Each leg of our spraying drone needs a foot-to-frame joint that a dealer can undo to change a bent leg.

Take zero where the leg's axis meets the frame's flat underside. The leg is a 20 × 1.5 mm tube, leaning 15° so that its foot stands further out. Two M5 bolts pass up 2.5 mm inboard of zero, 21 mm fore and aft of it. Each runs in a steel tube, 8 mm outside, that ends 4 mm below the frame on a 15 mm washer. These tubes take the bolt force; your part is just held between washer and frame. A 3 mm cable comes out of the frame between the bolts and continues down inside the leg.

A hard landing pushes 227 N up at the foot, 541 mm below; a crossbar braces the legs 375 mm below the frame. Wet, dirty work. 12,000 a year.

The part joins a flat flange to a leaning tube clamp, a shape for moulding. I use 30 % glass-filled nylon and pull the mould along the leg, so the bore needs no slide. Leg seat and bolt holes are drilled afterwards for their fit.

The flange is 4 mm thick to match the steel tubes, with 8.1 mm holes for them. The barrel runs 58 mm down the leg, with about 3 mm of wall round the 20.2 mm seat.

The seat stops 6 mm short of the frame on a ledge, so a landing pushes the leg against solid material and does not rely on grip. The drill's point leaves the ledge slightly conical, so the tube bears on its outer edge at first; that is to be tested. Inside the ledge the bore stays open for the cable.

A 2.6 mm slit from 18 mm down, with two M3 screws across it at 30 and 50 mm, clamps the leg. Loosen them and the leg slides out while the socket stays bolted. For this the seat is drilled to 20.2 mm: its top 12 mm lies above the slit and cannot open, so at 20.0 mm, the tube's own size, the leg might stick there. To close up the 0.2 mm, the slit narrows by about 0.6 mm (0.2 × π), for which it has ample room. Above the slit the lug is cored to avoid a thick lump.

The part in CadQuery (millimetres):

```python
"""Leg socket."""

import math
import cadquery as cq

CLEAR_3 = 3.4
FRONT_ARM_Z = 597
SOCKET_HIGH = 34
FLOOR_Z = FRONT_ARM_Z - SOCKET_HIGH
MEMBER_X = 139
CRUSH_D = 8
TRACK = 573
SKID_Z = 22
GEAR_D = 20
GEAR_WALL = 1.5
LEG_LEAN = 15
LEG_BOLT = 21
TEE_D = 26
LEG_SOCKET_LONG, LEG_FLANGE, LEG_EAR_X, LEG_EAR_HALF, LEG_EARS = 58, 4, 16, 5, (-30, -50)
LEG_PLAY = 0.2  # on the diameter, so that the leg slides out of the seat above the slit too


def tan(degrees):
    return math.tan(math.radians(degrees))


def post(top, foot, d, draft):
    """A drafted boss or core pin that is d across at its free end, top."""
    long = abs(top - foot)
    cone = cq.Solid.makeCone(d / 2, d / 2 + long * tan(draft), long, cq.Vector(0, 0, top), cq.Vector(0, 0, foot - top))
    return cq.Workplane(obj=cone)


def rectangle(x0, x1, y0, y1):
    return [(x0, y0), (x1, y0), (x1, y1), (x0, y1)]


def leg_x(z):
    return TRACK / 2 - (z - SKID_Z) * tan(LEG_LEAN)


# in the leg socket's axes, whose z runs up the leg
lean = math.radians(LEG_LEAN)
UNDER_FRAME = cq.Plane(
    origin=(0, 0, 0),
    xDir=(math.cos(lean), 0, -math.sin(lean)),
    normal=(math.sin(lean), 0, math.cos(lean)),
)
LEG_BOLT_X, LEG_FLANGE_END = MEMBER_X - leg_x(FLOOR_Z), LEG_BOLT + 8.5


def leg_socket_core():
    """The lead for the leg's bore, and the clamping slit."""
    slit = (
        cq.Workplane("XY", origin=(0, 0, -LEG_SOCKET_LONG - 1))
        .polyline(rectangle(0, 26, -1.3, 1.3))
        .close()
        .extrude(LEG_SOCKET_LONG + 1 - 18, taper=0.5)
    )
    return post(6, -LEG_SOCKET_LONG - 1, GEAR_D - 2 * GEAR_WALL, 1).union(slit)


def leg_ear_core():
    """Above the slit the lug is cored from the flange's side."""
    grow = 15 * tan(1)
    return (
        cq.Workplane("XY")
        .polyline(rectangle(13.5 - grow, LEG_EAR_X + 1.8 + grow, -2.4 - grow, 2.4 + grow))
        .close()
        .extrude(-15, taper=1)
    )


def leg_socket_moulding():
    end = LEG_FLANGE_END
    flange = (
        cq.Workplane("XY", origin=(0, 0, 10))
        .polyline([(-15, 0), (-14, -9), (LEG_BOLT_X - 7, -end), (LEG_BOLT_X + 8, -end), (22.5, -8), (22.5, 8), (LEG_BOLT_X + 8, end), (LEG_BOLT_X - 7, end), (-14, 9)])
        .close()
        .extrude(-24, taper=1)
        .intersect(cq.Workplane(UNDER_FRAME).workplane(offset=-LEG_FLANGE).rect(120, 120).extrude(50))
    )
    grow = LEG_SOCKET_LONG * tan(0.6)
    lug = (
        cq.Workplane("XY")
        .polyline(rectangle(9 - grow, LEG_EAR_X + 4.5 + grow, -LEG_EAR_HALF - grow, LEG_EAR_HALF + grow))
        .close()
        .extrude(-LEG_SOCKET_LONG, taper=0.6)
    )
    return (
        flange.union(post(-LEG_SOCKET_LONG, 6, TEE_D, 0.5))
        .union(lug)
        .cut(cq.Workplane(UNDER_FRAME).rect(120, 120).extrude(50))
        .cut(leg_socket_core())
        .cut(leg_ear_core())
    )


def leg_bore():
    """What the leg's drill takes out, with its point."""
    r, end = (GEAR_D + LEG_PLAY) / 2, -6
    return (
        cq.Workplane("XZ")
        .polyline([(0, -LEG_SOCKET_LONG), (r, -LEG_SOCKET_LONG), (r, end), (0, end + r / tan(59))])
        .close()
        .revolve(360, (0, 0), (0, 1))
    )


def make_leg_socket():
    return (
        leg_socket_moulding()
        .cut(leg_bore())
        .copyWorkplane(cq.Workplane(UNDER_FRAME).workplane(offset=1))
        .pushPoints([(LEG_BOLT_X, y) for y in (-LEG_BOLT, LEG_BOLT)])
        .hole(CRUSH_D + 0.1, LEG_FLANGE + 4)
        .copyWorkplane(cq.Workplane("XZ", origin=(0, -8, 0)))
        .pushPoints([(LEG_EAR_X, z) for z in LEG_EARS])
        .hole(CLEAR_3, 17)
    )


result = make_leg_socket()
```
